Joins an air cylinder's rod to the lever of a sorting gate.

From the rod's end face, which this part is tightened against:
- a 3/8-24 UNF stud stands out 9.4 mm on the rod's axis;
- the lever's eye is 11.11 mm wide and 9.3 mm in radius, on a 7.9 mm pin across the axis. The pin's centre should be 21 mm ahead at most.

The eye swings up to 60° each way about the pin and must not touch the stud. The rod pushes with 1,338 N and pulls with 1,142 N, reversing at every stroke. A fitter has to steer the eye in by hand, in a dusty hall. The yearly need is 1,000 pieces, and the price is tight.

I mill a fork from 3/4 in bright square bar in free-cutting steel. The bar's own faces serve as the sides, which saves cutting, and the part is blackened.

The slot is 11.25 mm wide, 0.14 mm more than the eye, and leaves two ears of 3.9 mm. Less the hole's chamfer, the pin bears on 2 × 3.6 × 7.94 mm, which gives 23 MPa. Both ears are reamed in line to 7.94 mm.

The slot is 19.05 mm deep. Its floor lies 9.5 mm from the pin's centre, so the eye's 9.3 mm radius turns freely. The base below is 9.55 mm thick and threaded right through; the 9.4 mm stud fills it and stops short of the slot. The pin's centre comes 19.1 mm from the rod's end.

The ear tips are rounded R1.5 to lead the eye in, and their outer corners R3.

The part in build123d (millimetres):

```python
"""Clevis."""

from build123d import *

UP = (Align.CENTER, Align.CENTER, Align.MIN)
EDGE = 0.4  # broken edges
LEAD_IN = 0.3  # chamfers where one piece enters another
ROD_THREAD = 9.53
CLEVIS_W = 19.05
CLEVIS_L = 28.6
SLOT_W, SLOT_DEPTH = 11.25, 19.05  # takes an eye 7/16 in wide, with a radius of 9.3 at most
EAR_R = 3
TIP_R = 1.5  # along the tips of the ears; it leads the eye in
PIN_HOLE = 7.94  # 5/16 in
PIN_Z = CLEVIS_L - CLEVIS_W / 2


def circles(part, d, z):
    """The round edges of diameter d at height z."""
    return [e for e in part.edges().filter_by(GeomType.CIRCLE) if abs(e.radius - d / 2) < 1e-3 and abs(e.arc_center.Z - z) < 1e-3]


with BuildPart() as clevis:
    with BuildSketch(Plane.XZ) as fork:
        Rectangle(CLEVIS_W, CLEVIS_L, align=(Align.CENTER, Align.MIN))
        with Locations((0, CLEVIS_L)):
            Rectangle(SLOT_W, SLOT_DEPTH, align=(Align.CENTER, Align.MAX), mode=Mode.SUBTRACT)
        fillet(fork.vertices().group_by(Axis.Y)[-1], TIP_R)
    extrude(amount=CLEVIS_W / 2, both=True)
    with BuildSketch(Plane.YZ) as ear:
        Rectangle(CLEVIS_W, CLEVIS_L, align=(Align.CENTER, Align.MIN))
        fillet(ear.vertices().group_by(Axis.Y)[-1], EAR_R)
    extrude(amount=CLEVIS_W / 2, both=True, mode=Mode.INTERSECT)
    chamfer(clevis.edges().group_by(Axis.Z)[0], EDGE)
    Cylinder(ROD_THREAD / 2, CLEVIS_L - SLOT_DEPTH, align=UP, mode=Mode.SUBTRACT)
    with Locations((0, 0, PIN_Z)):
        Cylinder(PIN_HOLE / 2, CLEVIS_W, rotation=(0, 90, 0), mode=Mode.SUBTRACT)
    mouths = ShapeList(circles(clevis, PIN_HOLE, PIN_Z)).sort_by(Axis.X)
    chamfer([mouths[0], mouths[-1]], LEAD_IN)

result = clevis.part
```
